A gripper's piston closes two fingers by driving this piece down between their rollers. Datum: the centre of its top face with the jaws shut.

- Above: a rod with an M5 stud, 7 mm long, pushing with 72 N (92 at most) over a stroke of 13 mm.
- Rollers: hardened, 6 mm across and 8 wide. With the jaws shut they stand 9.6 mm to each side and 5 mm down.
- Each finger pivots 8 mm to the side and 29 mm down. The sprue is gripped 38 mm below the pivot.
- The rollers run in forks 8.4 mm wide, which this piece must enter.
- Each jaw needs at least 45 N before friction, and must open at least 10 degrees when the piece is drawn up 13 mm.
- With nothing gripped, it travels 0.7 mm further down.
- Two strokes every 20 s, round the clock. 500 a year.

The flank angle has to satisfy both force and opening. At 20 degrees each roller gets 72 / (2 tan 20°) = 99 N, and the lever of 24 to 38 mm leaves 62 N at the jaw. A 13 mm stroke moves the roller 4.7 mm, about 11 degrees. At 30 degrees the jaw would get only 39 N; at 15 degrees it would open only 8 degrees.

The wedge is 15 mm wide at the top and 18.5 high. When open, the rollers touch it about 17 mm down, still on the flank. The top 2 mm are straight, and the contact stays below them even when the jaws close on nothing.

It is 8 mm thick to match the rollers and pass the forks. A blind M5 thread takes the whole stud. The rollers always run on the same two lines, so the piece is milled from 42CrMo4 and hardened through.

CAD program (build123d, mm):

```python
"""Wedge."""

import math
from typing import NamedTuple
from build123d import *

NY = (0, -1, 0)
NZ = (0, 0, -1)
LOW = (Align.CENTER, Align.CENTER, Align.MIN)
COARSE = {3: 0.5, 4: 0.7, 5: 0.8, 6: 1, 8: 1.25, 10: 1.5, 12: 1.75}
LEAD = 0.5  # lead-in chamfer of seats


class Holes(NamedTuple):
    """Like holes that enter at their mouths and run one way. kind: drill, tap, ream, bore, or sink (flat-bottomed)."""

    kind: str
    d: float
    depth: float
    way: tuple
    mouths: list
    through: bool = True
    fine: float = 0
    lead_angle: float = 45

    @property
    def pitch(self):
        return self.fine or COARSE[self.d]

    @property
    def lead_length(self):
        return round(LEAD / math.tan(math.radians(self.lead_angle)), 3)

    def turned_round(self):
        """The same through holes, entered from their far ends."""
        return self.shifted(self.kind, self.d, self.depth, self.depth)._replace(way=tuple(-k for k in self.way), lead_angle=self.lead_angle)

    def shifted(self, kind, d, depth, by=0, through=True):
        """Other holes on the same axes, with their mouths further along."""
        return Holes(kind, d, depth, self.way, [tuple(Vector(m) + Vector(self.way) * by) for m in self.mouths], through)


PISTON_STUD = 7
WEDGE, WEDGE_LAND, WEDGE_ANGLE = (15, 8, 18.5), 2, 20
WEDGE_HOLES = [Holes("tap", 5, PISTON_STUD + 1.5, NZ, [(0, 0, 0)], False)]


def facing(at, way):
    """A place whose z points that way."""
    return Location(Plane(origin=tuple(at), z_dir=way))


def pierce(*sets):
    for h in sets:
        with Locations(*[facing(m, h.way) for m in h.mouths]):
            Cylinder(h.d / 2, h.depth, align=LOW, mode=Mode.SUBTRACT)
            if h.kind == "tap" and not h.through:
                Cylinder((h.d - h.pitch) / 2, h.depth + 2 * h.pitch, align=LOW, mode=Mode.SUBTRACT)
            if h.kind in ("ream", "bore") and h.d > 5:
                Cone(h.d / 2 + LEAD, h.d / 2, h.lead_length, align=LOW, mode=Mode.SUBTRACT)


def outline(points, radius=0, plane=Plane.XY):
    """A polygon with round corners."""
    area = sum(a[0] * b[1] - a[1] * b[0] for a, b in zip(points, [*points[1:], points[0]]))
    with BuildSketch(plane) as shape:
        Polygon(*(points if area > 0 else points[::-1]), align=None)
        if radius:
            fillet(shape.vertices(), radius)
    return shape.sketch


def wedge_outline():
    tip = WEDGE[0] / 2 - (WEDGE[2] - WEDGE_LAND) * math.tan(math.radians(WEDGE_ANGLE))
    half = [(WEDGE[0] / 2, 0), (WEDGE[0] / 2, -WEDGE_LAND), (tip, -WEDGE[2])]
    return outline(half + [(-x, z) for x, z in half[::-1]], plane=Plane.XZ.offset(-WEDGE[1] / 2))


with BuildPart() as wedge:
    extrude(wedge_outline(), WEDGE[1], dir=NY)
    pierce(*WEDGE_HOLES)

result = wedge.part
```
